This is the frame of a two-finger robot gripper that works outdoors. Measured forward from the wrist's output face, with offsets from its axis, it bolts to a 76 x 80 mm flange at 4 mm, which has four M4 threads on 65 (across) x 69 mm and two 3 mm dowels at (33, 22) and (-33, -22). On the axis lies a 53 mm geared motor, from 10 to 53 mm, driving a worm. Two crossbars with M4 threads in their ends, at 57.5 and 91 mm, hold the motor and take the worm's thrust of about 960 N. The finger links are 32 mm high and swing on 6 mm pins, 31.3 mm either side at 75 mm and 57.3 mm either side at 60 mm; a pin bears up to 0.8 kN. A camera bracket sits on top with two M3 screws, 15 mm either side at 30 mm; the camera's 2 mm lead enters the frame beneath it, on the middle line at 7.5 mm. We need 100 a year.

Motor, worm and finger pins must stay in line, so one block of 7075-T6 holds them all. A 54 mm bore runs right through it for the motor and both crossbars. A slot 32.4 mm high opens the front half and gives the links 0.2 mm above and below.

Steps cut in the outer corners leave cheeks 13.8 mm thick round the pins: 800 / (2 x 13.8 x 6) = 4.8 MPa. The same steps give a straight way to the four flange screws, so the finished gripper comes off without being opened. The nose is lowered to 32 mm from the axis, and the motor bar's screws are counterbored to that level, so both bars take the same screw. Four M4 set screws from the sides steady the motor in its bore. The bore and slot are milled from the ends, the outline from above and below.

The part in CadQuery (millimetres):

```python
"""Gripper body; y = 0 is the wrist's output face, forward is -y and up is z."""

import math
import cadquery as cq

PIN_GRIP = 0.02  # comes off the reamed hole of a bought pin
DOWEL_OUT, DOWEL_PLAY = 4, 0.1  # the dowels that clock a flange: how far they stand out, and their play in the other piece
CLEAR = {2.5: 2.9, 3: 3.4, 4: 4.5, 5: 5.5, 6: 6.6, 8: 9, 10: 11}
COUNTERBORE = {3: 6.5, 4: 8, 5: 10, 6: 11, 8: 15, 10: 18}
THREAD_DEPTH = {3: 9, 4: 12, 5: 14, 6: 17, 8: 22, 10: 26}
SIDES = (1, -1)


def outline(points):
    """A closed sketch through (u, v) corners; (u, v, r) is a rounded one."""
    corner_points = [p[:2] for p in points]
    sketch = cq.Sketch().polygon([*corner_points, corner_points[0]])
    for u, v, r in (p for p in points if len(p) > 2):
        sketch = sketch.vertices(cq.selectors.NearestToPointSelector((u, v, 0))).fillet(r).reset()
    return sketch


def mirrored(points):
    """The whole of an outline that is symmetric about u = 0, from its half."""
    return [*points, *[(-p[0], *p[1:]) for p in reversed(points) if p[0]]]


def block(x0, x1, y0, y1, z0, z1):
    return cq.Workplane("XY", origin=(x0, y0, z0)).box(x1 - x0, y1 - y0, z1 - z0, centered=False)


def holes(plane, origin, spots, d, depth):
    return cq.Workplane(plane, origin=origin).pushPoints(spots).circle(d / 2).extrude(depth)


def corners(size, u=0, v=0):
    return [(u + su * size[0] / 2, v + sv * size[1] / 2) for su in SIDES for sv in SIDES]


GRIP_HALF = 40
GRIP_STEP = 30
GRIP_GAP = 16.2
GRIP_WALL = 4
GRIP_SLOT = -51
GRIP_NOSE = -98
GRIP_SIDE, GRIP_BROW, NOSE_HALF = 38, -76, 32
STEP_X, STEP_Y = 22, -34
GRIP_SCREWS, GRIP_DOWELS = corners((65, 69)), [(s * 33, s * 22) for s in SIDES]  # they hold the whole gripper to its flange, and are reached along the steps
WORM_MODULE = 1.5
WORM_D = 25
WHEEL_TEETH = 25
WORM_ANGLE = math.degrees(math.asin(WORM_MODULE / WORM_D))
WORM_LEAD = math.pi * WORM_MODULE / math.cos(math.radians(WORM_ANGLE))
WHEEL_PITCH_R = WORM_LEAD * WHEEL_TEETH / math.tau
INNER_PIVOT, PIVOT_STEP = (round(WORM_D / 2 + WHEEL_PITCH_R, 1), -75), (26, 15)
OUTER_PIVOT = (INNER_PIVOT[0] + PIVOT_STEP[0], INNER_PIVOT[1] + PIVOT_STEP[1])
PIN = 6
GRIP_MOTOR_D = 53
GRIP_MOTOR = (-10, -53)
GRIP_BORE = GRIP_MOTOR_D + 1
MOTOR_BAR_END = 9
WORM_FACE = 20
THRUST_T = 5
THRUST_SINK = 4
NOSE_T = 10
NOSE_AT = INNER_PIVOT[1] - WORM_FACE / 2 - THRUST_T + THRUST_SINK
BAR_SCREW_Y, NOSE_SCREW_Y, STEADY_SCREWS = GRIP_MOTOR[1] - MOTOR_BAR_END / 2, NOSE_AT - NOSE_T / 2, (-15, -29)
EYE_SCREWS = [(s * 15, -30) for s in SIDES]
EYE_LEAD_Y = -7.5

(x, y), (u, v) = INNER_PIVOT, OUTER_PIVOT
profile = outline(mirrored([
    (13, GRIP_NOSE, 4),
    (18, y - 10, 7),
    (x + 8, y - 10, 10),
    (u + 9, v - 7, 9),
    (u + 9, v + 8, 9),
    (GRIP_SIDE, v + 22, 11),
    (GRIP_SIDE, -GRIP_WALL),
]))
slot = block(-70, 70, GRIP_NOSE, GRIP_SLOT, -GRIP_GAP, GRIP_GAP)
brow = block(-70, 70, GRIP_NOSE, GRIP_BROW, NOSE_HALF, GRIP_HALF)
step = (
    block(STEP_X, 80, -110, STEP_Y, GRIP_STEP, GRIP_HALF)
    .edges("|Z").edges("<X and >Y").fillet(6.2)
    .mirror("YZ", union=True)
)
body = (
    cq.Workplane("XY", origin=(0, 0, -GRIP_HALF))
    .placeSketch(profile)
    .extrude(2 * GRIP_HALF)
    .cut(slot)
    .cut(brow)
    .cut(brow.mirror("XY"))
    .cut(step)
    .cut(step.mirror("XY"))
)

back = (0, -GRIP_WALL, 0)
body = (
    body
    .cut(holes("XZ", back, [(0, 0)], GRIP_BORE, 100))
    .cut(holes("XZ", back, GRIP_SCREWS, CLEAR[4], -STEP_Y - GRIP_WALL))
    .cut(holes("XZ", back, GRIP_DOWELS, 3 + DOWEL_PLAY, DOWEL_OUT + 1))
)

top, bottom = (0, 0, GRIP_HALF), (0, 0, -GRIP_HALF)
pivots = [(s * x, y) for s in SIDES for x, y in (INNER_PIVOT, OUTER_PIVOT)]
bar_sink = holes("XY", top, [(0, BAR_SCREW_Y)], COUNTERBORE[4], NOSE_HALF - GRIP_HALF)
steady = holes("YZ", (GRIP_SIDE, 0, 0), [(y, 0) for y in STEADY_SCREWS], 4, -14)
result = (
    body
    .cut(holes("XY", bottom, pivots, PIN - PIN_GRIP, 2 * GRIP_HALF))
    .cut(holes("XY", bottom, [(0, BAR_SCREW_Y), (0, NOSE_SCREW_Y)], CLEAR[4], 2 * GRIP_HALF))
    .cut(bar_sink)
    .cut(bar_sink.mirror("XY"))
    .cut(steady)
    .cut(steady.mirror("YZ"))
    .cut(holes("XY", top, [(0, EYE_LEAD_Y)], 3.5, GRIP_GAP - GRIP_HALF))
    .cut(holes("XY", top, EYE_SCREWS, 3, -THREAD_DEPTH[3]))
)
```
